A milled aluminium block on a robot's spray tool has a pocket where an air line and a liquid line are plugged into their fittings. Cover it so that spray and dirt stay off the fittings, and so that a fitter can open it with a hex key.

Measure from the centre of the block's face, u along the tool and v across. The face available is 124 × 60 mm. The pocket runs from u −38 to 42 and v −21 to 21. There are six M4 threads: u −46, v ±25; u 24, v ±25; u 50, v ±11.

There is no pressure in the pocket and no load on the cover beyond handling. It moves with the tool, in release agent mist near a hot die. 300 a year.

Nothing loads this cover, so it can be a thin flat sheet. I choose 1.5 mm 5052-H32: light at the end of the arm, stiff enough between six screws, and resistant to the wet release agent.

It covers the whole 124 × 60 mm face, so it overlaps the pocket by 20 mm or more along the tool and 9 mm at the sides. That land keeps direct spray out without a gasket. It is a splash cover, not a watertight seal.

Six 4.5 mm holes match the threads and leave room for small errors between the laser-cut sheet and the milled block. The corners are rounded 2 mm and the piece is tumbled, because the fitter handles it. Laser cutting gives outline and holes in one step and needs no tool at this volume.

The model, in build123d:

```python
"""Spray block lid."""

import math
from build123d import *

X, Y, Z = Vector(1, 0, 0), Vector(0, 1, 0), Vector(0, 0, 1)
LEAD_IN = 0.5
G_QUARTER = 13.16  # pipe thread G1/4
PITCH = {3: 0.5, 4: 0.7, 5: 0.8, 6: 1, 8: 1.25, 10: 1.5, 12: 1.75, G_QUARTER: 1.337, 14: 1.5, 16: 2}
TAP_DRILL = {3: 2.5, 4: 3.3, 5: 4.2, 6: 5, 8: 6.8, 10: 8.5, 12: 10.2, G_QUARTER: 11.8, 14: 12.5, 16: 14}
CLEAR = {3: 3.4, 4: 4.5, 5: 5.5, 6: 6.6, 8: 9, 10: 11, 12: 13.5, 16: 17.5}
DRILL_POINT = math.tan(math.radians(20))
THIN_SHEET = 1.52
BLOCK_Y = (222, 346)
BLOCK_H = 60


def across(axis):
    """The two directions that lie square to a main axis."""
    return (Y, Z) if abs(axis.X) > 0.5 else (X, Z) if abs(axis.Y) > 0.5 else (X, Y)


def facing(point, axis):
    return Plane(Vector(point), x_dir=across(axis)[0], z_dir=axis)


def along(point, axis):
    return facing(point, axis).location


def spots(centre, axis, pairs):
    u, v = across(axis)
    return [Vector(centre) + u * a + v * b for a, b in pairs]


def corners(centre, axis, w, h):
    return spots(centre, axis, [(a * w / 2, b * h / 2) for a, b in ((1, 1), (-1, 1), (-1, -1), (1, -1))])


def rounded_box(u0, u1, v0, v1, r):
    return [(u1 - r, v1 - r, r), (u0 + r, v1 - r, r), (u0 + r, v0 + r, r), (u1 - r, v0 + r, r)]


def tangents(circles, inset=0):
    """The straight runs of a band that lies counter-clockwise round circles (u, v, r); a negative r is a hollow curve."""
    runs = []
    for (u0, v0, r0), (u1, v1, r1) in zip(circles, circles[1:] + circles[:1]):
        a = math.atan2(v1 - v0, u1 - u0) - math.acos((r0 - r1) / math.hypot(u1 - u0, v1 - v0))
        runs.append([(u + (r - inset) * math.cos(a), v + (r - inset) * math.sin(a)) for u, v, r in ((u0, v0, r0), (u1, v1, r1))])
    return runs


def band(plane, circles, inset=0):
    """The face inside that band."""
    runs = tangents(circles, inset)
    with BuildSketch(plane) as sketch:
        with BuildLine():
            for (start, end), (after, _) in zip(runs, runs[1:] + runs[:1]):
                Line(start, end)
                if math.dist(end, after) > 1e-6:
                    TangentArc(end, after, tangent=Vector(end) - Vector(start))
        make_face()
    return sketch.sketch


def prism(plane, points, amount):
    """A polygon of (u, v) or (u, v, corner radius), drawn out along the plane's normal."""
    with BuildPart() as body:
        extrude(profile(plane, points), amount, dir=plane.z_dir)
    return body.part


def profile(plane, points):
    with BuildSketch(plane) as sketch:
        Polygon(*[p[:2] for p in points], align=None)
        for u, v, r in (p for p in points if len(p) == 3):
            fillet(sketch.vertices().sort_by_distance((u, v, 0))[0], r)
    return sketch.sketch


def revolved(points, place=Location()):
    """A body of revolution about z from (r, z) or (r, z, corner radius)."""
    with BuildPart() as body:
        revolve(profile(Plane.XZ, points), Axis.Z)
    return place * body.part


def pitch_of(cut):
    return cut.fine or PITCH[cut.size]


def drill_size(cut):
    return round({"tap": cut.size - cut.fine if cut.fine else TAP_DRILL.get(cut.size), "ream": round(cut.size) - (0.2 if cut.size < 13 else 0.5)}.get(cut.kind, cut.size), 2)


def pilot_depth(cut):
    return cut.depth + (0 if cut.through else 3 * pitch_of(cut) if cut.kind == "tap" else 1 if cut.kind == "ream" else 0)


def machine(cuts):
    """Takes the features out of the part that is being built."""
    for cut in cuts.values():
        low, high = (0, cut.depth) if cut.kind in ("face", "flat") else (-cut.depth, cut.over)
        if cut.kind in ("flat", "pocket"):
            w, h, r = cut.size
            tool = prism(Plane.XY.offset(low), [(p.X, p.Y, r)[:3 if r else 2] for p in corners((0, 0, 0), Z, w, h)], high - low)
        else:
            r, inner = cut.size / 2, cut.island / 2
            wall = [(r, -LEAD_IN), (r + LEAD_IN + high, high)] if cut.fit else [(r, high)]
            floor = [(inner, low), (r, low)]
            if cut.kind in ("drill", "tap", "ream") and not (cut.through or cut.flat):
                tip, end = drill_size(cut) / 2, -pilot_depth(cut)
                floor = [(0, end - tip * DRILL_POINT), (tip, end)] + [(tip, low), (r, low)] * (cut.kind != "drill")
            tool = revolved(floor + wall + [(inner, high)])
        add([along(point, cut.out) * tool for point in cut.at], mode=Mode.SUBTRACT)


def centred(w, h, r, u=0, v=0):
    return rounded_box(u - w / 2, u + w / 2, v - h / 2, v + h / 2, r)


BLOCK_LID_SCREWS = [(u, s * v) for u, v in ((-46, BLOCK_H / 2 - 5), (24, BLOCK_H / 2 - 5), (50, 11)) for s in (-1, 1)]
outline = centred(BLOCK_Y[1] - BLOCK_Y[0], BLOCK_H, 2)
thickness = THIN_SHEET
holes = [(p, CLEAR[4]) for p in BLOCK_LID_SCREWS]
windows = ()
cuts = None

with BuildPart() as plate:
    with BuildSketch():
        add(band(Plane.XY, outline))
        for point, d in holes:
            with Locations(point):
                Circle(d / 2, mode=Mode.SUBTRACT)
        for window in windows:
            add(band(Plane.XY, window), mode=Mode.SUBTRACT)
    extrude(amount=thickness)
    machine(cuts or {})

result = plate.part
```
